When a child holds a toy truck's wheels, the drive must slip and not break. This part is fixed to the rear axle and takes the torque from the axle gear. Positions are along the axle.

The axle is 6 mm, with a knurled 6.2 mm seat from x 8.5 to 16 and a shoulder at 16. The part comes on from the low end. The nylon gear lies from 9.5 to 13.5 and turns on this part with a 9.25 mm bore. A spring of 12.3 N, or 13.3 N when the gear has moved back, 10.2 mm inside, pushes it toward 16. Its face at 13.5 has six radial grooves with 45-degree flanks, 2.08 mm wide and 0.84 deep, out to radius 8.66.

Target: slip at about 0.2 N m, never below the running torque of 0.115, and the same both ways. To slip, the gear moves back 0.8 mm. A loose collar ends at x 2.4. Greased; 100,000 a year.

Acetal slides well on nylon and keeps its size in grease, so the hub is moulded from it in one piece: sleeve, flange and ridges.

The sleeve is 9 mm across at the flange and runs from x 3 to 13.5. It carries the gear's bore, also when the gear has moved back, and leaves the spring and the collar free. The flange, 18 mm across and 2 mm thick, faces the gear with six radial ridges. They are 0.8 mm high with 45-degree flanks on both sides, so it slips alike ahead and back.

The ridges reach out to a radius of 8.5 mm. With the spring of 13.3 N and no friction that would give 13.3 N × 8.5 mm = 0.11 N m on their crests; a friction coefficient of 0.15 would make it 0.15. The full 0.2 would need about 0.28, which greased acetal on nylon doesn't reach: the clutch would slip about 0.05 N m too early. So I ask the spring's designer for one of 16.4 N, or 17.4 N when the gear has moved back. The same wire, coils and diameter do for it, wound about 3.3 mm longer, so it still clears the sleeve. At a friction coefficient of 0.15 the clutch then slips at 17.4 N × 8.5 mm × 1.15/0.85 = 0.20 N m, and even without friction at 0.148, above the running torque. Slip torque still has to be measured on greased samples.

The bore slides over the 6 mm axle and narrows to 6.12 mm for its last 7.5 mm, where the knurl bites.

The model, in CadQuery:

```python
"""Clutch hub. Its z is the brief's x, along the axle, from the same zero."""

import cadquery as cq

WALL = 2
LAND = 7.5
LEAD_IN = 0.3  # chamfer of the bore and of the sleeve's end
AXLE_GEAR = (0.8, 36, -0.3, 9.5, 13.5)
CLUTCH_SLEEVE_D, CLUTCH_R, CLUTCH_TEETH, CLUTCH_TOOTH = 9, 9, 6, 1
CLUTCH_ENDS = (3, 16)
CLUTCH_SEAT_D = 6.2


def spin(*corners):
    """Revolves a profile (radius, height) about the plane's normal."""
    return cq.Workplane("XZ").polyline(corners).close().revolve(360, (0, 0), (0, 1))


def ratchet(body):
    """The clutch's greased ridges of 90 degrees: they bear at their outer ends, and ride out of their grooves when the clutch slips."""
    face, height = AXLE_GEAR[4], CLUTCH_TOOTH
    x0, x1 = CLUTCH_SLEEVE_D / 2 - 0.3, CLUTCH_R - 0.5
    ridge = (
        cq.Workplane("YZ", origin=(x0, 0, 0))
        .polyline([(-height, face), (height, face), (0.2, face - height + 0.2), (-0.2, face - height + 0.2)])
        .close()
        .extrude(x1 - x0)
    )
    for k in range(CLUTCH_TEETH):
        body = body.union(ridge.rotate((0, 0, 0), (0, 0, 1), k * 360 / CLUTCH_TEETH))
    return body


face, sleeve, grip, (start, end) = AXLE_GEAR[4], CLUTCH_SLEEVE_D / 2, CLUTCH_SEAT_D / 2 - 0.04, CLUTCH_ENDS
hub = spin(
    (0, start), (sleeve - 0.12 - LEAD_IN, start), (sleeve - 0.12, start + LEAD_IN), (sleeve, face), (CLUTCH_R, face), (CLUTCH_R - 0.05, face + WALL),
    (sleeve, face + WALL), (sleeve - 0.05, end), (0, end),
)
hub = ratchet(hub)
bore = spin(
    (0, start), (grip + 0.2, start), (grip + 0.12, end - LAND - 0.4), (grip, end - LAND), (grip, end - LEAD_IN), (grip + LEAD_IN, end), (0, end),
)

result = hub.cut(bore)
```
